A technician squeezes two of these to release a plug-in fan module, then pulls. Datum: x from the fans' outlet face, z outward from the module's axis.

The lever lies over a handle, 8.7 wide at x = 53 and 7.5 between its rounded edges, whose face runs from (24.5, 11.8) to (47, 4.9), then level to x = 56. It is held by a 2 mm bar at (50, 3.9), in a slot 5.2 wide from x = 42.8 to 53.6. Stay above z = 0.1 there. The squeeze must press a spring tongue in by 3.1 at x = 17.3, then stop. The tongue is 7.6 wide, its top at z = 20.2, and ends at x = 21.8. It returns the lever with 0.6 N against two ledges 13.4 apart, undersides at z = 18.4, x = 18.3 to 20.7, in a pocket 15.3 wide.

Finger force 20 N; pull 20 N along x. Burgundy, V-0, 55 °C. 400,000 a year.

A rocking lever needs no pin. Its heel, 0.8 mm in radius, stands on the grip at x = 53, which is 35.7 mm from the tongue, so 5° gives 35.7 x tan 5° = 3.1 mm. A rib under the lever then lies flat on the handle's leg as the stop.

PC-ABS V0, coloured right through, is injection moulded. The hook reaches under the bar, and its barb overlaps the bar by 0.6 mm. An opening above the hook lets a two-plate mould form it without a slide. The post is 2.3 x 4.6 mm: 20 N on a 3 mm arm gives 60 / 4.1 = 15 MPa.

The body is 13 mm wide and 3.6 mm thick, with a finger dish 1.1 mm deep. Lugs 0.9 mm wide on each side meet the ledges, and a window and channel 8.6 mm wide clear the tongue.

The weak spot is the dish's far end: close to the heel, a finger has no leverage.

CAD program (CadQuery, mm):

```python
"""Lever. Rocks on its heel, hooked round the bar in the grip; its root rides on the latch leaf and presses it in."""

from math import copysign, cos, radians, sin, tan
import cadquery as cq

DRAFT, PLAY = 0.6, 0.2
SLOPE = tan(radians(DRAFT))
FAN = 40
SHIELD_T = 0.15
SHIELD_R = 0.6
SHIELD_HALF = 19.4
LEAF_RUNS = [(71, 6.6), (106, 0.8), (-87, 6.4)]
LEG_ANGLE = 17
GRIP_X = 47
GRIP_H = 4.9
BAR_X, BAR_D = 50, 2
LEDGE_X = 18.3
LEDGE_Z = 18.4
LEDGE_L = 2.4
LEVER_W, LEVER_T, LEVER_CORNER, LEVER_EDGE = 13, 3.6, 2.5, 1.1
LEVER_ROOT, LEVER_KNEE, LEVER_MID, LEVER_TIP = (17, 22.1), (25, 20.1), (40, 12.9), (54, 9.2)
WINDOW_X, WINDOW_L, WINDOW_W = 19, 3.5, 8.6
DISH_AT, DISH_L, DISH_W, DISH_DEPTH, DISH_FLARE = 0.52, 25, 7.6, 1.1, 40
HOOK_W, HOOK_T, POST_T, HOOK_BARB, HOOK_WINDOW_W = 4.6, 1.9, 2.3, 0.8, 5.8
HOOK_POST, HOOK_NOSE = BAR_X - BAR_D / 2 - PLAY, BAR_X + (BAR_D + PLAY) / 2 + 0.9
HOOK_TOE = GRIP_H - BAR_D - PLAY
HEEL_X, HEEL_R, HEEL_W = 53, 0.8, 8  # the lever rocks on a heel beyond the end of its dish
PIVOT = (HEEL_X, GRIP_H + HEEL_R)
BEAR_X, STOP_X, STOP_T, PINCH = 17.3, 24.5, 1.5, 5
LUG_W, LUG_T = 0.9, 1.1


def leg(x):
    """Height of a leg's outer face above the axis."""
    return GRIP_H + (GRIP_X - x) * tan(radians(LEG_ANGLE))


def leaf_height():
    """Height of the top of the latch leaf's tongue, on which the lever bears."""
    z, heading, radius = SHIELD_HALF, radians(90), SHIELD_R + SHIELD_T / 2
    for bend, straight in LEAF_RUNS:
        turned = heading - radians(bend)
        z += copysign(radius, bend) * (cos(turned) - cos(heading)) + straight * sin(turned)
        heading = turned
    return z + SHIELD_T / 2


def lever_face():
    """Side view of the lever's hollow stretch, as an arc from knee to tip."""
    return cq.Edge.makeThreePointArc(*[cq.Vector(x, 0, z) for x, z in (LEVER_KNEE, LEVER_MID, LEVER_TIP)])


def lever_band(top, bottom):
    """Ring that holds the lever's hollow stretch between two depths under its face."""
    face = lever_face()
    center = face.arcCenter()
    return (
        cq.Workplane("XZ")
        .center(center.x, center.z)
        .circle(face.radius() + bottom)
        .circle(face.radius() + top)
        .extrude(LEVER_W, both=True)
    )


def dish_plane(offset):
    """Lies along the finger dish, at a distance from its floor."""
    face = lever_face()
    middle, along = face.positionAt(DISH_AT), face.tangentAt(DISH_AT)
    normal = cq.Vector(-along.z, 0, along.x)
    return cq.Plane(origin=middle + normal * (offset - DISH_DEPTH), xDir=along, normal=normal)


def pinched(x):
    """Point of a leg's outer face, as the lever meets it at the end of the pinch."""
    dx, dz = x - PIVOT[0], leg(x) - PIVOT[1]
    c, s = cos(radians(PINCH)), sin(radians(PINCH))
    return PIVOT[0] + dx * c + dz * s, PIVOT[1] - dx * s + dz * c


def side(points, half_width):
    """Plate with the given side view, centred across the lever."""
    return cq.Workplane("XZ").polyline(points).close().extrude(half_width, both=True)


leaf_top = leaf_height()
front, low = WINDOW_X + WINDOW_L, FAN / 4

dish = (
    cq.Workplane(dish_plane(-0.2))
    .slot2D(DISH_L, DISH_W)
    .extrude(LEVER_T, taper=-DISH_FLARE)
    .intersect(lever_band(-1, DISH_DEPTH))
)

# everything under the lever's face, less the same sunk by the lever's thickness
slab = (
    cq.Workplane("XZ")
    .moveTo(*LEVER_TIP)
    .threePointArc(LEVER_MID, LEVER_KNEE)
    .tangentArcPoint(LEVER_ROOT, relative=False)
    .lineTo(LEVER_ROOT[0], 0)
    .lineTo(LEVER_TIP[0], 0)
    .close()
    .extrude(LEVER_W / 2, both=True)
)
lever = slab.cut(slab.translate((0, 0, -LEVER_T)))
lever = lever.edges("|Z").edges(">X").fillet(LEVER_CORNER)
lever = lever.edges("(|Y and >X) or (not %LINE)").fillet(LEVER_EDGE)
lever = lever.cut(dish)

# the root thins out to an edge that bears on the leaf
lever = lever.cut(side([
    (BEAR_X - 1, leaf_top + 1), (BEAR_X - 1, low), (WINDOW_X + 1, low), (WINDOW_X, leaf_top), (BEAR_X, leaf_top),
], LEVER_W))

# window, and the channel in which the leaf's tongue slides
lever = lever.cut(side([
    (BEAR_X, low), (front + 2, low), (front + 1.3, leaf_top - 1.3), (front, leaf_top - 0.4), (front, FAN),
    (WINDOW_X, FAN), (WINDOW_X, leaf_top + 0.4), (BEAR_X, leaf_top),
], WINDOW_W / 2))

# stop that meets the leg at the end of the pinch
a, b = pinched(STOP_X), pinched(STOP_X + STOP_T)
lever = lever.union(side([a, b, (b[0] + 0.2, b[1] + LEVER_T), (a[0] - 0.2, a[1] + LEVER_T)], HOOK_W / 2))

# feet, whose lugs lie under the housing's ledges
inner, outer, sole = WINDOW_W / 2, LEVER_W / 2, LEDGE_Z - LUG_T
foot = (
    cq.Workplane("YZ", origin=(LEDGE_X + PLAY, 0, 0))
    .polyline([(inner, sole), (outer + LUG_W, sole), (outer + LUG_W, LEDGE_Z), (outer, LEDGE_Z),
               (outer, leaf_top), (inner, leaf_top)])
    .close()
    .extrude(LEDGE_L)
)
lever = lever.union(foot).union(foot.mirror("XZ"))

# heel that rocks on the grip
heel = (
    cq.Workplane("XZ")
    .center(HEEL_X, PIVOT[1] + HEEL_R / 2)
    .slot2D(3 * HEEL_R, 2 * HEEL_R, 90)
    .extrude(HEEL_W / 2, both=True)
)
lever = lever.union(heel)

# opening over the hook
flare = 2 * SLOPE * LEVER_W
opening = (
    cq.Workplane("XY", origin=((HOOK_POST + HOOK_NOSE) / 2, 0, HOOK_TOE))
    .rect(HOOK_NOSE - HOOK_POST, HOOK_WINDOW_W)
    .workplane(offset=LEVER_W)
    .rect(HOOK_NOSE - HOOK_POST + flare, HOOK_WINDOW_W + flare)
    .loft(ruled=True)
)
lever = lever.cut(opening)

# hook that snaps round the bar
top, sole, barb = GRIP_H + LEVER_T - 0.8, HOOK_TOE - HOOK_T, BAR_X + (BAR_D + PLAY) / 2
lever = lever.union(side([
    (HOOK_POST - POST_T, sole), (HOOK_NOSE, sole), (HOOK_NOSE, HOOK_TOE), (barb + 0.2, HOOK_TOE + HOOK_BARB),
    (barb, HOOK_TOE + HOOK_BARB), (barb, HOOK_TOE), (HOOK_POST, HOOK_TOE),
    (HOOK_POST - SLOPE * (top - HOOK_TOE), top), (HOOK_POST - POST_T - 0.2, top),
], HOOK_W / 2))

result = lever
```
